In a hydraulic breaker, a small spool sends oil to and from the piston about 1900 times a minute. It runs in a part that sits in a 32 mm bore in the iron body. Design that part.

Positions run along the bore, from the inner face of the guide that closes the spool's chamber.

- The guide has a spigot of 26 mm diameter, 7 mm long, which enters the part.
- The bore's floor is at −96.5.
- Drilled ways break into the bore's wall at about +2 (pilot, 18 mm wide), −25 (return), −49 (work) and −74 (supply), and leave sharp edges.
- The spool has a 22 mm collar from −5 to −12 and 20 mm lands from there to −78. It moves 10 mm deeper and must stop there.
- Supply must also reach the spool's inner end, and the collar's far side must drain.
- Pressure is up to 14 MPa. 100 a year.

O-rings would be cut by the drilled ways as the part slides in, so it seals by its fit alone: ground to 0.02 mm under the bore, with lands of 10 to 12 mm between the ways. Between the lands the outside is waisted to 26 mm, or 29 mm at the pilot, which brings oil all round from a way on one side.

Six holes of 7 mm serve each of return, work and supply, so flow and side force are even. Four of 4 mm admit the pilot and four more feed the spool's inner end; two of 3 mm drain the collar.

Inside, the bore steps from 22 to 20 mm at −22, just where the collar arrives after 10 mm, so the step is the stop. A 26 mm recess takes the guide's spigot and keeps the two in line. It is turned from hollow bar in 42CrMo4, hardened and ground, since spool and stop hammer on it.

The pilot's waist is shallower for the sake of the rim round the spigot. The recess ends at 0 and this waist starts at −0.5, so with both at 26 mm only a 0.5 mm web would hold the rim. Supply on the part's foot pushes it against the guide with 6.8 kN (14 MPa on 489 mm²). If the rim touches first, the web's 41 mm² would take 168 MPa in shear, between two sharp corners. At 29 mm, 1.5 mm of wall stands under the rim. That is 130 mm², less 24 for the pilot's four holes, and so 106 mm² at 65 MPa. It leaves a groove 1.5 mm deep for the pilot's oil.

The model, in FreeCAD:

```python
"""Valve sleeve."""

import math

import FreeCAD as App
import Part
from FreeCAD import Vector

VALVE_D = 32
VALVE_WAIST_D = 26
PILOT_WAIST_D = 29  # shallower, to leave a wall under the rim round the guide's spigot
SLEEVE_FOOT = -96
GUIDE_SPIGOT = (26, 7)
SPOOL_DS = (18, 22, 20)
SPOOL_TRAVEL = 10
SPOOL_COLLAR = (-5, -12)
VALVE_PORTS = (-27.5, -50, -72.5)
VALVE_PORT_D = 7
VALVE_WAISTS, SLEEVE_PLAY = [(-0.5, -6), (-17.5, -33), (-44, -56), (-66.5, -93)], 0.02  # the lands between them seal by their fit, to 0.05 l/min each
SLEEVE_PORTS = [(-2.5, 4, 4), (-20, 3, 2), *((z, VALVE_PORT_D, 6) for z in VALVE_PORTS), (-90.5, 4, 4)]  # first the pilot and the collar's vent


def polar(r, degrees, at=(0, 0)):
    return at[0] + r * math.cos(math.radians(degrees)), at[1] + r * math.sin(math.radians(degrees))


def turned(profile, holes=()):
    """A round piece about z, from its half section (radius, z)."""
    points = [Vector(x, 0, z) for x, z in profile]
    face = Part.Face(Part.makePolygon(points + points[:1]))
    part = face.revolve(Vector(0, 0, 0), Vector(0, 0, 1), 360)
    return part.cut(list(holes)) if holes else part


def radial(rows, outside, bore):
    """Rings of holes through a tube's wall: (z, d, count)."""
    ways = [(z, d, polar(1, 90 + 360 * k / count)) for z, d, count in rows for k in range(count)]
    start, depth = outside / 2 + 1, (outside - bore) / 2 + 1.5
    return [Part.makeCylinder(d / 2, depth + 1, Vector(x * start, y * start, z), Vector(-x, -y, 0)) for z, d, (x, y) in ways]


def recess(r, floor, top, foot):
    """A groove in a face of radius r, as points of a profile that runs downward."""
    return [(r, top), (floor, top), (floor, foot), (r, foot)]


SLEEVE_STEP = SPOOL_COLLAR[1] - SPOOL_TRAVEL
SLEEVE_DRILLS = radial(SLEEVE_PORTS[:1], PILOT_WAIST_D, SPOOL_DS[2]) + radial(SLEEVE_PORTS[1:], VALVE_WAIST_D, SPOOL_DS[2])

r, seat, top, collar, land = (VALVE_D - SLEEVE_PLAY) / 2, GUIDE_SPIGOT[0] / 2, GUIDE_SPIGOT[1], SPOOL_DS[1] / 2, SPOOL_DS[2] / 2
waists = [p for span in VALVE_WAISTS[1:] for p in recess(r, VALVE_WAIST_D / 2, *span)]
outside = [(r - 0.5, top), (r, top - 0.5), *recess(r, PILOT_WAIST_D / 2, *VALVE_WAISTS[0]), *waists, (r, SLEEVE_FOOT + 1), (r - 1, SLEEVE_FOOT)]
bore = [(seat + 0.5, top), (seat, top - 0.5), (seat, 0), (collar, 0), (collar, SLEEVE_STEP), (land, SLEEVE_STEP), (land, SLEEVE_FOOT + 0.5), (land + 0.5, SLEEVE_FOOT)]

result = turned(outside + bore[::-1], SLEEVE_DRILLS)
Part.show(result)
```
